Padding for the backrest of a power wheelchair, between a plywood board and a cloth cover.

Datum: the middle of the board's lower edge.

- Board: 320 mm wide at the bottom, widening to 368 mm at a height of 115, then straight up to 258 mm. Corner radii are 20 mm at the bottom, 40 where it widens and 25 at the top. The pad is glued to its flat front.
- Cover: cloth 1 mm thick, stretched over pad and board together and fixed to the board. It must not crease or wear through at an edge.
- The backrest hangs between two posts with 380 mm between them.
- Load: the rider leans back with up to 600 N.
- Five a year, for indoor use.

Five pads a year don't repay a mould or a cutting die, so each is routed from foam sheet.

The outline is the board's own. Cloth can then run straight from the pad's side onto the board's, with no step to bridge or show through. At 368 mm, plus 1 mm of cloth on each side, it clears each post by 5 mm.

The pad is 15 mm thick. The rider's 600 N on its 0.092 m2 makes 6.5 kPa when spread evenly, so the foam needs to be firm enough not to go flat at that pressure; its grade is still to be tested.

The front edge is rounded to 8 mm all round. The cloth bends gently there instead of wearing over a sharp corner, and 7 mm of straight side remains. The back stays flat for glue.

CAD program (CadQuery, mm):

```python
"""Back foam."""

import cadquery as cq

# A polygon; the third number rounds that corner.
BACK_OUTLINE = [(-160, 0, 20), (160, 0, 20), (184, 115, 40), (184, 258, 25), (-184, 258, 25), (-184, 115, 40)]
BACK_FOAM_T = 15
BACK_ROUND = 8

part = cq.Workplane("XY").polyline([(x, y) for x, y, _ in BACK_OUTLINE]).close().extrude(BACK_FOAM_T)

for x, y, r in BACK_OUTLINE:
    part = part.edges(cq.selectors.NearestToPointSelector((x, y, BACK_FOAM_T / 2))).fillet(r)

result = part.faces(">Z").edges().fillet(BACK_ROUND)
```
